On the door of a delivery robot, a glowing strip of opal plastic swells in the middle to frame a dark badge. The badge is the product's face, and also hides holes left from trimming the strip.

Datum: the middle of the swelling, on the strip's outer face.
- The strip is 51 mm high here, and narrows to either side. A rim of it at least 6 mm high must stay visible above and below.
- To be hidden: four holes of 3.2 mm, 30 mm to the left and right and 13 mm above and below the datum.
- The strip's face is almost flat and leans back about 3°. The badge may not damage or pierce it.
- It may stand out 5 mm at most.
- Wiped daily with disinfectant, brushed by sleeves; no load.
- 200 a year, all alike.

The outline follows from the holes and the visible rim. A long shape, 82 wide and about 36 high at the middle, covers all four holes and leaves over 7 of the strip above and below. It tapers toward its ends as the strip does. The peaks are rounded broadly and the ends with 5 mm, so a cloth doesn't catch on a corner. The front edge stands 3.35 out from the strip, where cloths and sleeves brush over it and would catch if it were square. So it has a radius of 1 all round.

I print it in dark resin: the surface comes out fine enough to be seen close up, and 200 a year don't repay a mould. The back is drawn from the strip's own surface, set off by 0.2 for bonding tape, so it lies down evenly and the strip needs no holes for it.

It is 3.15 thick. That is stiff enough to handle and stays within the 5 mm allowed. The front runs parallel to the back, so the badge looks like a raised part of the door and not like a plate stuck on it.

The model, in CadQuery:

```python
"""Badge, drawn where it sits on the robot: the origin is on the floor at the robot's middle, x to the right as seen from the front, y to the back, z up.
The brief's datum lies at about (0, -183.8, 676)."""

import math
import cadquery as cq


def polar(r, angle, about=(0, 0)):
    return about[0] + r * math.cos(math.radians(angle)), about[1] + r * math.sin(math.radians(angle))


CABINET = ((340, 243, 243, 243, 2), (385, 243, 243, 243, 2), (430, 234, 230, 235, 2.17), (500, 218, 207, 220, 2.85),
           (580, 203, 190, 207, 4.2), (670, 196, 182, 202, 5.6), (800, 197, 177, 215, 6), (1000, 203, 172, 252, 7))
GLAZING = 2
BOND = 0.15
TAPE = 0.2
BAND_Z = 676
BADGE = ((41, 9), (0, 20))


def both_halves(points):
    """The right half of an outline, and back along the left."""
    return [*points, *[(-x, y) for x, y in reversed(points) if x]]


def row_at(rows, z):
    """A row at any height, on curves that pass through the given rows and never overshoot."""
    rates = [[(v - u) / (b[0] - a[0]) for u, v in zip(a, b)] for a, b in zip(rows, rows[1:])]
    slopes = [rates[0], *([2 * p * q / (p + q) if p * q > 0 else 0 for p, q in zip(a, b)] for a, b in zip(rates, rates[1:])), rates[-1]]
    k = min(max(sum(r[0] <= z for r in rows) - 1, 0), len(rows) - 2)
    h = rows[k + 1][0] - rows[k][0]
    t = (z - rows[k][0]) / h
    return [(1 + 2 * t) * (1 - t) ** 2 * a + t * (1 - t) ** 2 * h * p + t * t * (3 - 2 * t) * b + t * t * (t - 1) * h * q
            for a, b, p, q in zip(rows[k], rows[k + 1], slopes[k], slopes[k + 1])][1:]


def plan_point(row, turn):
    half, front, back, n = row
    c, s = polar(1, turn)
    k = (abs(c) ** n + abs(s) ** n) ** (-1 / n)
    return half * k * c, (back if s > 0 else front) * k * s


def skin_point(rows, z, turn, out=0):
    def at(z, turn):
        return cq.Vector(*plan_point(row_at(rows, z), turn), z)
    normal = (at(z, turn + 0.1) - at(z, turn - 0.1)).cross(at(z + 1, turn) - at(z - 1, turn)).normalized()
    return at(z, turn) + cq.Vector(normal.x, normal.y, 0) * (out / (1 - normal.z ** 2))


def ring(point, count=60):
    """A closed curve through point(turn), starting at the back."""
    points = [point(90 + 360 * k / count) for k in range(count)]
    return cq.Wire.assembleEdges([cq.Edge.makeSpline(points, periodic=True, parameters=list(range(count + 1)))])


def skin(rows, out=0):
    """The robot's cabinet as one solid, grown by out."""
    heights = [rows[0][0] + (rows[-1][0] - rows[0][0]) * k / (2 * len(rows)) for k in range(2 * len(rows) + 1)]
    return cq.Workplane(obj=cq.Solid.makeLoft([ring(lambda turn: skin_point(rows, z, turn, out)) for z in heights]))


def about_band(upper, r):
    """A prism out through the front, symmetric about the middle of the light band."""
    top = both_halves(upper)
    return (
        cq.Workplane("XZ", origin=(0, 0, BAND_Z))
        .polyline(top + [(x, -h) for x, h in reversed(top)])
        .close()
        .extrude(1100)
        .edges("|Y and (>Z or <Z)")
        .fillet(60)
        .edges("|Y and (>X or <X)")
        .fillet(r)
    )


result = (
    about_band(BADGE, 5)
    .intersect(skin(CABINET, 5.5))
    .cut(skin(CABINET, BOND + GLAZING + TAPE))
    .faces("<Y")
    .edges()
    .fillet(1)  # cloths and sleeves brush over the front edge
)
```
